Each phase and the neutral of a busbar length need a conductor for 160 A, and for 5.5 kA during one second; that makes 16,000 a year, and a length's five bars, earth included, may weigh 7 kg together. It runs through a 2,120 mm housing in plastic slots 25 mm high and 4.3 mm wide at their narrowest, and sprung jaws set for 4 mm push onto its long edges. Beyond each end of the housing, joint plates clamp its flat sides from 18 mm outward and need 30 mm of overlap, while a 16 mm bolt sleeve stands centred at 65 mm, with a silicone ring 25 mm across round it in line with the bar. Two rows of comb teeth, 7 mm apart and centred 38 mm inside one end of the housing, must keep it from walking more than 2 mm each way, though it warms by 40 K.

Jaws and slots fix the section at 4 x 25 mm, so the main choice is the metal. Five copper bars of 97 mm² and 2,216 mm would weigh 9.6 kg, over the 7 kg allowed. In aluminium 6101-T6 they weigh 2.9 kg.

The bar is sawn from stock that comes nickelled and tinned, because bare aluminium grows an insulating oxide. Only the cut ends and the holes are bare, and no contact touches them. Fully rounded edges lead the jaws on.

Each end stands out 48 mm, and stops 9 mm short of the sleeve and 4.5 mm short of its ring. Under plates that start 18 mm from the housing, this gives the 30 mm overlap only while the pins stand midway between the teeth. A bar that has walked 2 mm inward would keep 28 mm, which is 2 mm too little. Walk and growth can take 4 mm of the gap to the ring, so the bar can't be longer. The joint's designer is therefore asked for plates that reach 2 mm further at each end, 98 mm long instead of 94, and for insulators and end plates that back them over that length. They then start 16 mm from the housing, and the walked bar keeps 48 - 2 - 16 = 30 mm. The bar is drawn for these plates and mustn't be made before they are agreed, since under the present ones a walked bar misses the overlap by 2 mm.

Two 3 mm holes, 8 mm above and below the middle, take pins that stand between the teeth with 2 mm of float each way. They are at one end only, so the growth of 0.000023 x 2,130 x 40 = 2 mm can slide into the far joint. The holes leave 97 - 24 = 73 mm², or 160 / 73 = 2.2 A/mm². The fault current is to be tested there.

The model, in CadQuery:

```python
"""Bar."""

import cadquery as cq

SIDES = (-1, 1)
LENGTH = 2120
COMB_X = 38
BAR_T = 4
BAR_H = 25
BAR_OUT = 48  # for joint plates that start 16 from the housing
ANCHOR_D = 3
ANCHOR_Z = 8
BOND_X = 100
earth = False

part = (
    cq.Workplane("YZ", origin=(-BAR_OUT, 0, 0))
    .slot2D(BAR_H, BAR_T, 90)  # the round edges lead the jaws on
    .extrude(LENGTH + 2 * BAR_OUT)
    .copyWorkplane(cq.Workplane("XZ", origin=(0, -BAR_T / 2, 0)))
    .pushPoints([(COMB_X, ANCHOR_Z * s) for s in SIDES])
    .hole(ANCHOR_D)
)
if earth:
    part = (
        part.copyWorkplane(cq.Workplane("XZ", origin=(0, -BAR_T / 2, 0)))
        .pushPoints([(BOND_X, 0)])
        .hole(5.5)
    )

result = part
```
